Each of a gantry's two legs is a welded box between a saddle plate on the rail and a top plate under the crossbeam. This part is the leg's outward side, and one part number should serve both legs.

Positions are x forward from the crossbeam's middle and z above the floor.

- Saddle's top z 422; top plate's underside z 1,731. The crossbeam covers x ±150.
- A drive stands ahead of the leg; stay behind x 310.
- Cables and oil lines pass at x 0, z 1,300, through a grommet for an 80 mm hole.
- A service cover is held by M5 screws at x -133 and 163, z 880 and 1,300.
- An oil distributor is held by M5 screws at x 148 and 232, z 520.
- In a buffer stop the crossbeam pushes the leg with 5.5 kN fore and aft, 1,470 mm above the saddle. This plate takes half.
- 80 a year.

The push is greatest at the foot, so the plate tapers: 300 mm wide under the crossbeam and 420 mm on the saddle. The back edge is upright at x -150. All the extra width goes forward to x 270, which leaves 40 mm to the drive.

At the foot the plate's half of the load is 2.75 kN x 1,470 mm = 4.0 kN m. A 10 mm plate 420 mm deep has 294 cm³, so it works at 14 MPa. That depth also keeps the leg stiff.

It is laser-cut from 10 mm S235, with the 80 mm grommet hole cut in the same pass. The six small holes are drilled and tapped M5 straight into the plate, which gives two diameters of thread and needs no nuts inside a closed leg.

The plate is flat, and all its holes go through, so turning it over makes it the other leg's side.

The part in OpenSCAD (millimetres):

```openscad
// Leg outer plate, drawn lying flat: x runs forward from the crossbeam's middle, y is the height above the floor and z the thickness.

$fn = 96;
eps = 0.01;

GRIND = 0.5;  // off each ground or skimmed face
WELD_STOCK = 2.5;  // milled off a face once it is welded on
SHOULDER = 3;  // the height of the land that guide and rack are set against
X_GUIDE_TOP = 60;
DISTRIBUTOR_H = 70;
RAIL_BOX_H = 200;
RAIL_BOTTOM = 70;
RAIL_TOP = RAIL_BOTTOM + RAIL_BOX_H;
SEAT_T = 25 - WELD_STOCK - SHOULDER;
SEAT_TOP = RAIL_TOP + SEAT_T;
X_SHOE_HEIGHT = 38;
SADDLE_T = 25;
PAD_T = 12 - WELD_STOCK;  // between saddle and shoe
SADDLE_Z = SEAT_TOP + X_GUIDE_TOP + X_SHOE_HEIGHT + PAD_T;
SADDLE_TOP = SADDLE_Z + SADDLE_T;
LEG_DISTRIBUTOR_AT = [190, 520];
BEAM_W = 300;
BEAM_Z = [1770, 2020];
BEAM_FOOT_T = 15 - GRIND;
LEG_FOOT_X = 270;
LEG_T = 10;
LEG_TOP_T = 25 - GRIND;
LEG_TOP = BEAM_Z[0] - BEAM_FOOT_T - LEG_TOP_T;
CABLE_HOLE = 80;
LEG_SIDE_HOLE_Z = 1300;
SERVICE_X = [-115, 145];
SERVICE_SCREWS = [for (x = [SERVICE_X[0] - 18, SERVICE_X[1] + 18], y = [880, 1300]) [x, y]];
DEVICE_TAB = 14;

function span(size) = [-size / 2, size / 2];

module drill(points, d, depth) {
    for (p = points)
        translate([p[0], p[1], -eps])
            cylinder(d = d, h = depth + 2 * eps);
}

module leg_side() {
    polygon([
        [-BEAM_W / 2, SADDLE_TOP],
        [LEG_FOOT_X, SADDLE_TOP],
        [BEAM_W / 2, LEG_TOP],
        [-BEAM_W / 2, LEG_TOP]
    ]);
}

module leg_outer_plate() {
    difference() {
        linear_extrude(LEG_T) leg_side();
        drill([[0, LEG_SIDE_HOLE_Z]], CABLE_HOLE, LEG_T);
        drill(SERVICE_SCREWS, 5, LEG_T);
        drill([for (along = span(DISTRIBUTOR_H + DEVICE_TAB)) LEG_DISTRIBUTOR_AT + [along, 0]], 5, LEG_T);
    }
}

leg_outer_plate();
```
